- One of two crossing blades of floral scissors, with the core of its grip. 200,000 a year.
- Datum: pivot axis; x to the tip, y away from the cutting edge, z = 0 where the blades meet.
- Pivot bolt: neck 7.4 mm square, corners R1.2, 2.5 mm long from a 13 mm head on the outer face. It must turn with this blade.
- Other blade: turns flat on z = 0. The edges must stay in contact as they close; nothing else presses them together. Tips, 50 to 55 mm out, cross by about 1 mm.
- Elastomer grip, 12 mm thick about z = 0, x = -7 to -112. Its bar lies between y = -6.5 and -21 near x = -50, and between -1 and -12 near x = -95. A loop leaves it downwards at x = -24 to -37 and -102 to -112.
- Load: 150 N squeeze up to 90 mm behind the pivot; 1.4 kN at the pivot.
- Wet, sap, disinfectant.

The blade needs a lasting edge, a stiff core for the grip and a positive hold on the bolt. Stainless 420 is stamped from 3 mm strip, hardened and ground to 2.7 mm, so the 2.5 mm neck ends below the inner face.

The square hole is 7.5 mm, a slip fit: a press fit would leave tension in its hard corners. The R1.2 corners avoid a notch.

The inner face is flat round the pivot and bows 0.1 mm toward the other blade at the tip, which presses the edges together where they cross. A 16.5° bevel wedges into the stem; the 40° honed edge stands up to wood.

The tang runs the length of the grip's bar. Its neck, about 8 mm deep at x = -22, sees 150 × 68 / (2.7 × 8² / 6) ≈ 350 MPa, well below yield. A spur into the loop, a hooked end and a 3.6 mm hole lock the elastomer on.

The part in CadQuery (millimetres):

```python
"""Keyed blade."""

from math import cos, radians, sin, tan
import cadquery as cq

BLADE_T = 2.7  # at the pivot, ground from 3 mm strip
SET = 0.1
TIP, TIP_R = (53.5, -0.6), 0.4  # the tips cross by 1.2
EDGE_RISE, EDGE_LENGTH = 6, 45  # from the tip to the heel
BEVEL = (43.5, 0.25, 16.5)  # the broad bevel: its length, its height at the edge, its angle
HONE = (42.5, -SET, 40)  # the cutting edge
RUN_OUT_ANGLE, RUN_OUT_R = 45, 0.5  # the ramp in which the wheel leaves the steel at the heel
SPINE_BREAK = 0.8
SPINE = [(53.5, 1.5, 3), (42.5, 10.5, 19), (-6.5, 11, 8)]  # corners: x, y, radius
THROAT, HEEL, HEEL_R = (-10, 0.5, 12), (2, -10, 20), 3
TANG = [(-22, -8, 12), (-52, -10, 100), (-102, -2, 12), (-109.5, -14, 2), (-105.5, -16, 2), (-99.5, -6, 9), (-56, -17, 60)]
SPUR = [(-35, -17, 5), (-33, -31, 2), (-28.5, -31, 2), (-27, -15.5, 9), (-9.5, -14.5, 4)]
TANG_HOLE_AT, TANG_HOLE_D = (-30, -14), 3.6  # the elastomer keys through it
KEY_AF = 7.5
KEY_R = 1.2


def edge_point(back):
    """The place on the cutting edge so far back from the tip."""
    return TIP[0] - back * cos(radians(EDGE_RISE)), TIP[1] - back * sin(radians(EDGE_RISE))


OUTLINE = [(*TIP, TIP_R), *SPINE, THROAT, *TANG, *SPUR, HEEL, (*edge_point(EDGE_LENGTH), HEEL_R)]
TANG_END = min(x for x, _, _ in TANG)


def corner_arc(before, corner, after):
    """Start, middle and end of the arc that rounds a corner (x, y, radius)."""
    x, y, radius = corner
    at = cq.Vector(x, y)
    back = (cq.Vector(*before[:2]) - at).normalized()
    ahead = (cq.Vector(*after[:2]) - at).normalized()
    half = back.getAngle(ahead) / 2
    reach = radius / tan(half)
    middle = at + (back + ahead).normalized() * (radius / sin(half) - radius)
    return [p.toTuple()[:2] for p in (at + back * reach, middle, at + ahead * reach)]


def spine_path():
    """The blade's back, from the nose to past the shoulder."""
    start, middle, end = corner_arc(*SPINE)
    return (
        cq.Workplane("XY")
        .moveTo(*SPINE[0][:2])
        .lineTo(*start)
        .threePointArc(middle, end)
        .lineTo(*SPINE[2][:2])
        .wire()
    )


def plain_blade():
    """A blade without its pivot hole."""
    arcs = [
        corner_arc(OUTLINE[i - 1], corner, OUTLINE[(i + 1) % len(OUTLINE)])
        for i, corner in enumerate(OUTLINE)
    ]
    outline = cq.Workplane("XY", origin=(0, 0, -SET)).moveTo(*arcs[-1][2])
    for start, middle, end in arcs:
        outline = outline.lineTo(*start).threePointArc(middle, end)
    blade = (
        outline.close()
        .moveTo(*TANG_HOLE_AT)
        .circle(TANG_HOLE_D / 2)
        .extrude(BLADE_T + SET)
    )

    # inner face, bowed from the pivot to the tip
    inner = (
        cq.Workplane("XZ")
        .moveTo(TANG_END, 0)
        .lineTo(0, 0)
        .tangentArcPoint((TIP[0], -SET))
        .lineTo(TIP[0], -1)
        .lineTo(TANG_END, -1)
        .close()
        .extrude(TIP[0], both=True)
    )
    blade = blade.cut(inner)

    # broad bevel and honed edge
    rise = (
        -2 * BLADE_T * cos(radians(RUN_OUT_ANGLE)),
        2 * BLADE_T * sin(radians(RUN_OUT_ANGLE)),
    )
    start, middle, end = corner_arc(rise, (0, 0, RUN_OUT_R), (TIP[0], 0))
    for grind in BEVEL, HONE:
        wheel = (
            cq.Workplane(wheel_plane(*grind))
            .moveTo(*rise)
            .lineTo(*start)
            .threePointArc(middle, end)
            .lineTo(TIP[0], 0)
            .lineTo(TIP[0], rise[1])
            .close()
            .extrude(TIP[0] / 2, both=True)
        )
        blade = blade.cut(wheel)

    # broken corner of the spine
    (x0, y0, _), (x1, y1, _) = SPINE[:2]
    nose = cq.Plane(origin=(x0, y0, BLADE_T), xDir=(y0 - y1, x1 - x0, 0), normal=(x1 - x0, y1 - y0, 0))
    spine_break = (
        cq.Workplane(nose)
        .polyline([(-0.5, -SPINE_BREAK - 0.5), (SPINE_BREAK + 0.5, 0.5), (-0.5, 0.5)])
        .close()
        .sweep(spine_path())
    )
    return blade.cut(spine_break)


def wheel_plane(length, foot, angle):
    """Across a bevel where it runs out: x along the edge, y square to the bevel."""
    return cq.Plane(
        cq.Location((*edge_point(length), foot), (0, 0, 1), EDGE_RISE)
        * cq.Location((0, 0, 0), (1, 0, 0), 90 + angle)
    )


def make_keyed_blade():
    key = cq.Workplane("XY").box(KEY_AF, KEY_AF, 2 * BLADE_T).edges("|Z").fillet(KEY_R)
    return plain_blade().cut(key)


result = make_keyed_blade()
```
